- One of two legs of a 200 mm hand divider. It carries a marking point and holds one end of the adjusting screw. 3,000 a year, for a small machine shop without a forge.
- Datum: the pivot axis, with x toward the tail and y outward. The other leg mirrors this one about y = 0 when closed. The pair opens to 48° and must stop there.
- Pivot: a loose spool, waist 5 mm, flanges 8.6 mm across and 5.80 mm apart. It must seat without play in the plane of motion.
- Spring: a 1.2 mm strip end with tumbled edges, centred at x 4.1, y 6.2. It presses inward with about 115 N and rocks. Its fork is 6.2 mm wide.
- Screw: an eye 2 mm thick and 3.4 mm across, on a 1.5 × 6 mm dowel at x -68, y 2.4. It pulls up to 31 N and swings 26° toward the pivot.
- Point: a 2.7 mm wire on y = 3, from x -152 outward, free beyond x -161.
- 1 N sideways at x -200 may bend the leg 0.15 mm there. Mass 55 g at most.

Sideways stiffness and mass fix the section between them. Drawn C45 bar of 6.5 × 6 mm bends 0.11 mm under 1 N at 200 mm and gives a leg of about 49 g; 8 × 6 would pass 60 g. Sawing and milling bar needs no dies.

The spool sits in a 60° vee, which leaves it no clearance. The vee leans 8° toward the point, because the thrust turns up to 24° that way as the leg opens. Both sides are milled to 5.75 mm over a 9 mm circle, so the flanges run with 0.05 mm of play.

A 60° notch, 2 mm deep, lets the spring's end rock. The tail runs to x 13.5 and is bevelled so that the two tails meet at 48°.

The eye's pocket is 2.2 mm wide and flares 22° toward the pivot for the screw's swing. The dowel's hole is reamed to 1.49 mm for a light press fit. The nose is turned down to 4.6 mm around a 2.75 mm socket, 9 mm deep, whose floor takes the point's thrust.

CAD program (CadQuery, mm):

```python
"""Anchor leg."""

from math import asin, cos, radians, sin, sqrt, tan
import cadquery as cq

OPEN = 18.4                     # angle between the legs, as drawn
LEG_L, LEG_W, LEG_EDGE = 161, 6.5, 0.5
LEG_T = 6                       # thickness of the bar
INNER = 0.6                     # inner face from the pivot
OUTER = INNER + LEG_W
TAIL_L, TAIL_ANGLE, TAIL_R = 13.5, 24, 0.5
TAIL_RELIEF = 0.4               # the bevel falls back toward the pivot, so that its root stays clear
NOSE_Y, NOSE_D, NOSE_L, NOSE_ANGLE = 3, 4.6, 17, 10
SCREW_X, PIN_Y, PIN_D = -68, 2.4, 1.5                   # the pin is a dowel, ISO 2338 m6
PIN_HOLE, PIN_MOUTH = PIN_D - 0.01, PIN_D + 0.2         # reamed for a light press fit, and countersunk
SOCKET_D, SOCKET_L = 2.75, 9                            # the point is bonded in, and bears on the floor
GROOVE_LEAN, GROOVE_R = 8, 2                            # 60 degree vee for the spool, leaning into its thrust
CHEEK_D, CHEEK_T = 9, 5.75                              # both sides are milled to fit the spool's flanges
POCKET_W, POCKET_L, POCKET_DEPTH = 2.2, 5.4, 3.6        # pocket for the screw's eye
FLARE = 22                                              # the pocket widens toward the pivot
WAIST_D = 5
BOW_D = 27.5
BOW_T = 1.2
END_X, END_Y, END_R = 4.1, 6.2, 0.3                     # the end's place on the leg, and its tumbled edges
BOW_R = (BOW_D - BOW_T) / 2
END_RISE = END_Y * cos(radians(OPEN / 2)) - END_X * sin(radians(OPEN / 2))
END_LEAN = asin(END_RISE / BOW_R) - radians(OPEN / 2)
NOTCH_X = END_X + (BOW_T / 2 - END_R) * sin(END_LEAN) / sqrt(3)
NOTCH_DEPTH = OUTER - END_Y + (BOW_T / 2 - END_R) * cos(END_LEAN) * sqrt(3) + 2 * END_R


def leg_bar():
    """What both legs share: the bar with its tail, groove, notch, nose and socket."""
    groove = (
        cq.Workplane("XY", origin=(0, 0, -LEG_T))
        .transformed(rotate=(0, 0, 90 + GROOVE_LEAN))
        .polygon(3, 2 * WAIST_D)
        .extrude(2 * LEG_T)
        .edges("|Z and >Y")
        .fillet(GROOVE_R)
    )
    notch = (
        cq.Workplane("XY", origin=(NOTCH_X, OUTER, -LEG_T))
        .transformed(rotate=(0, 0, -90))
        .polygon(3, 2 * NOTCH_DEPTH)
        .extrude(2 * LEG_T)
    )
    side = (
        cq.Workplane("XY", origin=(0, 0, -LEG_T))
        .polyline([(-LEG_L, 0), (0, TAIL_RELIEF), (TAIL_L, TAIL_L * tan(radians(TAIL_ANGLE))),
                   (TAIL_L, OUTER), (-LEG_L, OUTER)])
        .close()
        .extrude(2 * LEG_T)
        .edges("|Z and >X")
        .fillet(TAIL_R)
    )
    cheek = cq.Workplane("XY", origin=(0, 0, CHEEK_T / 2)).circle(CHEEK_D / 2).extrude(LEG_T)
    rise = NOSE_L * tan(radians(NOSE_ANGLE))
    nose = (
        cq.Workplane("XY")
        .polyline([(-LEG_L, NOSE_Y + NOSE_D / 2),
                   (-LEG_L + NOSE_L, NOSE_Y + NOSE_D / 2 + rise),
                   (-LEG_L, NOSE_Y + NOSE_D / 2 + rise)])
        .close()
        .revolve(360, (0, NOSE_Y, 0), (1, NOSE_Y, 0))
    )
    socket = cq.Workplane("YZ", origin=(-LEG_L, NOSE_Y, 0)).circle(SOCKET_D / 2).extrude(SOCKET_L)
    return (
        cq.Workplane("YZ", origin=(-LEG_L, INNER + LEG_W / 2, 0))
        .rect(LEG_W, LEG_T)
        .extrude(LEG_L + TAIL_L)
        .edges("|X")
        .fillet(LEG_EDGE)
        .intersect(side)
        .cut(groove)
        .cut(notch)
        .cut(cheek)
        .cut(cheek.mirror("XY"))
        .cut(nose)
        .cut(socket)
    )


def flared_slot(x, length, width, depth):
    """The room that the screw swings in: a slot at that depth, which widens toward the inner face."""
    extra = depth * tan(radians(FLARE))
    return (
        cq.Workplane("XZ", origin=(x, INNER + depth, 0))
        .slot2D(length, width)
        .workplane(offset=depth)
        .center(extra / 2, 0)
        .slot2D(length + extra, width)
        .loft(ruled=True)
    )


leg = (
    leg_bar()
    .cut(flared_slot(SCREW_X, POCKET_L, POCKET_W, POCKET_DEPTH))
    .copyWorkplane(cq.Workplane("YX", origin=(SCREW_X, PIN_Y, -LEG_T / 2)))
    .cskHole(PIN_HOLE, PIN_MOUTH, 90)
)

result = leg
```
